- Sleeve that guides a punch, presses the work flat and strips it.
- Heights run from its lower face at rest.
- Frame: 19.05 mm bore from 3 to 35 mm. The guide drops 11.1 mm onto the die.
- Stop: a fixed lip, underside at 27.0, 3.2 thick, its round edge 8.1 behind the axis. It limits the rise, and may be set 3.2 higher.
- Return spring: 21.6 mm inside, 24 outside, pushes up at 52.4 with 7 to 24 N.
- Stripping spring: 16.5 mm inside, 31.75 outside, stands at 58.7, up to 4.07 kN.
- Punch: 11.08 mm shank, 6.35 mm tip, lifted out upward.
- Clip: 2.5 mm wire at 55.6, its leg crossing front to back 5.2 beside the axis. Its bow snaps round the sleeve at 11.8 mm radius.
- 60 strokes a minute, oil and scale. 1,000 a year.

Both surfaces slide, while the wall is thin and takes knocks. That suits 16MnCr5, turned, case hardened to 58 HRC and ground inside and out. The outside is 19.02 mm, 0.03 mm under its bore.

The bore is 11.11 mm all the way, so that it can be ground straight through. That leaves the work unsupported for 2.4 mm around the tip. The foot still has 120 mm², so 4.07 kN presses only 34 MPa on the sheet.

A flat 7.5 mm from the axis runs from 27.0 mm up to the collar. Its lower ledge meets the stop, and its face clears the lip by 0.6 mm. It leaves 1.9 mm of wall, so the 0.6 mm case still has a tough core between its two skins.

The 25.4 mm collar takes one spring on each side, and a 3 mm boss centres the upper one. A 2.6 mm cross hole and a 0.9 mm cove hold the clip.

The part in FreeCAD (millimetres):

```python
"""Guide. Origin on the stripping face."""

import math

import FreeCAD as App
import Part
from FreeCAD import Vector

IN = 25.4
PLAY = 0.03
EDGE = 0.5
RELIEF_W, RELIEF_H, ROOT_R = 2, 0.3, 0.5  # run-out for the grinding wheel; radius in hardened corners
NOSE_TOP = 135
BORE = 3 / 4 * IN  # of the frame, in which the guide slides
RECESS_DEPTH = 8
DIE_Z = 3.5 * IN
FEED_GAP, GUIDE_L = 7 / 16 * IN, 33 / 16 * IN
COLLAR_D, COLLAR_H, COVE_R, COVE_DEPTH = IN, 1 / 4 * IN, 4, 0.9
GUIDE_CHAMFER, GUIDE_FLAT = 1.2, 7.5
BOSS_H = 3  # centres the stripping spring
PIN_HOLE, PIN_Y = 2.6, 5.2
SHANK_D = 7 / 16 * IN
SLEEVE_D = 5 / 8 * IN
GUIDE_Z = DIE_Z + FEED_GAP
COLLAR_Z, RECESS_Z = GUIDE_Z + GUIDE_L, NOSE_TOP - RECESS_DEPTH
PIN_Z = COLLAR_Z + COLLAR_H / 2
GUIDE_STOP = RECESS_Z - GUIDE_Z  # foot of the guide's flat, over its face


def lead_in(d):
    """The chamfer at the mouth of a bore, from z = 0 downward."""
    return Part.makeCone(d / 2 - EDGE, d / 2 + EDGE, 2 * EDGE, Vector(0, 0, -2 * EDGE))


def arc(a, b, c):
    return Part.Arc(a, b, c).toShape()


guide_r = (BORE - PLAY) / 2
boss_r = SLEEVE_D / 2
collar_top = GUIDE_L + COLLAR_H
top = collar_top + BOSS_H

# the relief's corner arcs end where they meet the guide's outside
relief_r = BORE / 2 - RELIEF_H
relief_foot = GUIDE_L - RELIEF_W
arc_x = relief_r + ROOT_R
arc_h = math.sqrt(ROOT_R**2 - (arc_x - guide_r) ** 2)
mid = ROOT_R * math.sqrt(0.5)

low_1 = Vector(guide_r, 0, relief_foot + ROOT_R - arc_h)
low_2 = Vector(relief_r, 0, relief_foot + ROOT_R)
high_1 = Vector(relief_r, 0, GUIDE_L - ROOT_R)
high_2 = Vector(guide_r, 0, GUIDE_L - ROOT_R + arc_h)
root_1 = Vector(boss_r + ROOT_R, 0, collar_top)
root_2 = Vector(boss_r, 0, collar_top + ROOT_R)

section = Part.Wire([
    Part.makePolygon([
        Vector(0, 0, 0),
        Vector(guide_r - GUIDE_CHAMFER, 0, 0),
        Vector(guide_r, 0, GUIDE_CHAMFER),
        low_1,
    ]),
    arc(low_1, Vector(arc_x - mid, 0, relief_foot + ROOT_R - mid), low_2),
    Part.makePolygon([low_2, high_1]),
    arc(high_1, Vector(arc_x - mid, 0, GUIDE_L - ROOT_R + mid), high_2),
    Part.makePolygon([
        high_2,
        Vector(guide_r, 0, GUIDE_L),
        Vector(COLLAR_D / 2, 0, GUIDE_L),
        Vector(COLLAR_D / 2, 0, collar_top),
        root_1,
    ]),
    arc(root_1, Vector(boss_r + ROOT_R - mid, 0, collar_top + ROOT_R - mid), root_2),
    Part.makePolygon([root_2, Vector(boss_r, 0, top), Vector(0, 0, top), Vector(0, 0, 0)]),
])
guide = Part.Face(section).revolve(Vector(0, 0, 0), Vector(0, 0, 1), 360)

cove = Part.makeTorus(
    COLLAR_D / 2 - COVE_DEPTH + COVE_R, COVE_R, Vector(0, 0, GUIDE_L + COLLAR_H / 2)
)
guide = guide.cut(cove)
guide = guide.cut(Part.makeCylinder(SHANK_D / 2, top))
guide = guide.cut(lead_in(SHANK_D).translated(Vector(0, 0, top)))

# flat for the retainer's lip
flat = Part.makeBox(
    BORE, BORE, GUIDE_L - GUIDE_STOP, Vector(-GUIDE_FLAT - BORE, -BORE / 2, GUIDE_STOP)
)
guide = guide.cut(flat)

pin_hole = Part.makeCylinder(
    PIN_HOLE / 2, 2 * COLLAR_D, Vector(-COLLAR_D, PIN_Y, PIN_Z - GUIDE_Z), Vector(1, 0, 0)
)
guide = guide.cut(pin_hole)

result = guide.removeSplitter()
Part.show(result)
```
